Inside a glider's hull a 9.8 kg battery pack slides along a member that also rolls about the hull axis. Please design that member.

- It spans 413 mm between two end plates. Each is held by four M5 screws at ±14.5 mm from the axis both ways.
- A 15 mm guide rail, 390 mm long, is centred on its top face, 20 mm above the axis. Five M3 screws hold it, at the middle and 40 and 160 mm to either side.
- The pack straddles it with a notch 44 mm wide that reaches 22 mm below the axis.
- Leads run through it in a bonded plastic liner, 17.9 mm square, centred on the axis. It starts at the front end and is 407 mm long. More leads come in from the side, in the last 6 mm before the rear end plate, since the pack slides up to there.

The bearings beyond the end plates are 487 mm apart. Dry, evacuated air; keep it light. Twenty a year.

The rail, the liner and the end screws set the section, not strength. I use 40 mm square 6061-T6 bar, which leaves 2 mm on each side in the pack's notch, and mill it.

- A channel 18 mm wide is cut from below to 9 mm above the axis. The liner is laid in from the open side, and 11 mm of metal stays under the rail for its M3 threads.
- Four slots of 72 × 17 mm through both flanks take out weight.
- A window 26 mm deep at the rear end lets the side leads in, through its last 6 mm, which the liner leaves open.
- Each end has four M5 threads 16 mm deep.

With the pack's 96 N at mid-span, the moment is 96 × 487 / 4 = 11.7 N m. At a slot the section still has about 140,000 mm⁴, so the bending stress is 2 MPa and the sag about 0.02 mm, before the slots' own give.

The model, in build123d:

```python
"""Beam. Z runs aft along the hull axis from the front end, and Y points up."""

from build123d import *

PITCH = {2: 0.4, 2.5: 0.45, 3: 0.5, 4: 0.7, 5: 0.8, 6: 1, 8: 1.25}


def corners(u, v):
    return [(a * u, b * v) for a in (1, -1) for b in (1, -1)]


BEAM = 40
BEAM_LENGTH = 413
BEAM_CHANNEL = 18
BEAM_WINDOW = 26
BEAM_BOLTS = corners(14.5, 14.5)
BEAM_SLOT, BEAM_SLOTS = 72, [60 + 92 * k for k in range(4)]  # they lighten its flanks
GUIDE_HOLES = [BEAM_LENGTH / 2 + 40 * k for k in (-4, -1, 0, 1, 4)]


def aft_of(z, points=((0, 0),)):
    """Places on a face that looks aft. Holes and screw shanks run along a place's -Z."""
    return [Pos(x, y, z) for x, y in points]


def fore_of(z, points=((0, 0),)):
    return [Pos(x, y, z) * Rot(180, 0, 0) for x, y in points]


def top_of(y, points):
    return [Pos(x, y, z) * Rot(-90, 0, 0) for x, z in points]


def slab(x, y, z, mode=Mode.ADD):
    with Locations((x[0], y[0], z[0])):
        Box(x[1] - x[0], y[1] - y[0], z[1] - z[0], align=Align.MIN, mode=mode)


def drilled(places, d, depth):
    with Locations(*places):
        Hole(d / 2, depth)


def tapped(places, d, depth, pitch=None):
    """A blind thread; the tap drill runs three pitches deeper."""
    pitch = pitch or PITCH[d]
    drilled(places, d, depth)
    drilled(places, d - pitch, depth + 3 * pitch)


half, channel = BEAM / 2, BEAM_CHANNEL / 2
with BuildPart() as part:
    slab((-half, half), (-half, half), (0, BEAM_LENGTH))
    slab((-channel, channel), (-half, channel), (0, BEAM_LENGTH), Mode.SUBTRACT)
    with BuildSketch(Plane.YZ):
        with Locations((0, BEAM_LENGTH)):
            SlotOverall(2 * BEAM_WINDOW, BEAM_CHANNEL - 1, rotation=90)
        with Locations(*[(0, z) for z in BEAM_SLOTS]):
            SlotOverall(BEAM_SLOT, BEAM_CHANNEL - 1, rotation=90)
    extrude(amount=half, both=True, mode=Mode.SUBTRACT)
    tapped(fore_of(0, BEAM_BOLTS) + aft_of(BEAM_LENGTH, BEAM_BOLTS), 5, 16)
    drilled(top_of(half, [(0, z) for z in GUIDE_HOLES]), 3, half - channel)

result = part.part
```
